Maintenance staff read two flow meters through a machine's front cover, and now and then reach in to turn their knobs. We need the removable panel that closes this opening, flush with the cover, 60 times a year.

All positions are from the opening's centre, seen from the front. The opening is 404 wide and 180 high, with 1 mm corners, in a sheet 1.2 thick. A ledge behind it leaves 372 × 160 free. Two magnets of 15 diameter lie flush in the ledge, in lugs 23 across: one 75 right and 79 down, the other 75 left and 79 up. The meters' faces are 26 wide and 110 high, centred 158 and 121 to the right and 11 down, and must be readable with the panel in place. A pane 3 thick will close the view from behind, and needs a lap of 8 all round. A separate fixed guard keeps hands from the machinery.

Magnets hold the panel, so it has to be magnetic: DC01 sheet, cut by laser and powder coated. At 1.2 thick it matches the cover and lies flush against the ledge.

It measures 401 × 177, which leaves a gap of 1.5 all round. If it slides down by that gap, its top edge still laps the ledge by 7, and both magnets stay covered.

One opening serves both meters. Together their faces take up 63 × 110; the opening is 73 × 117, centred 139.5 to the right and 11.5 down. With its lap of 8 the pane becomes 89 × 133. Its outer edge then lies 184 from the centre, 2 inside the ledge, so the panel can seat flat.

The flat plate needs no folds. The price is that it has no grip: a thin blade in the gap has to lift it, which is acceptable for a panel that is seldom opened.

CAD program (CadQuery, mm):

```python
"""Hatch, drawn as seen from behind.

The origin is the opening's centre, on the panel's front face; x runs to the left as seen from the front, y up and z inward.
"""

import cadquery as cq

SKIN = 1.2
HATCH, HATCH_WINDOW = (726, 1130, 625, 805), (752, 825, 645, 762)
DOOR_GAP = 1.5


def middle_of(opening):
    return sum(opening[:2]) / 2, sum(opening[2:]) / 2


def pad(opening, z0, z1, grow=0, r=0, at=(0, 0)):
    """A rectangle of an opening's size, with upright corners of radius r."""
    w, h = opening[1] - opening[0] + 2 * grow, opening[3] - opening[2] + 2 * grow
    body = cq.Workplane("XY", origin=(at[0], at[1], z0)).rect(w, h).extrude(z1 - z0)
    return body.edges("|Z").fillet(r) if r else body


(y, z), (window_y, window_z) = middle_of(HATCH), middle_of(HATCH_WINDOW)
hatch = pad(HATCH, 0, SKIN, -DOOR_GAP, r=1).cut(
    pad(HATCH_WINDOW, 0, SKIN, r=1, at=(window_y - y, window_z - z))
)

result = hatch
```
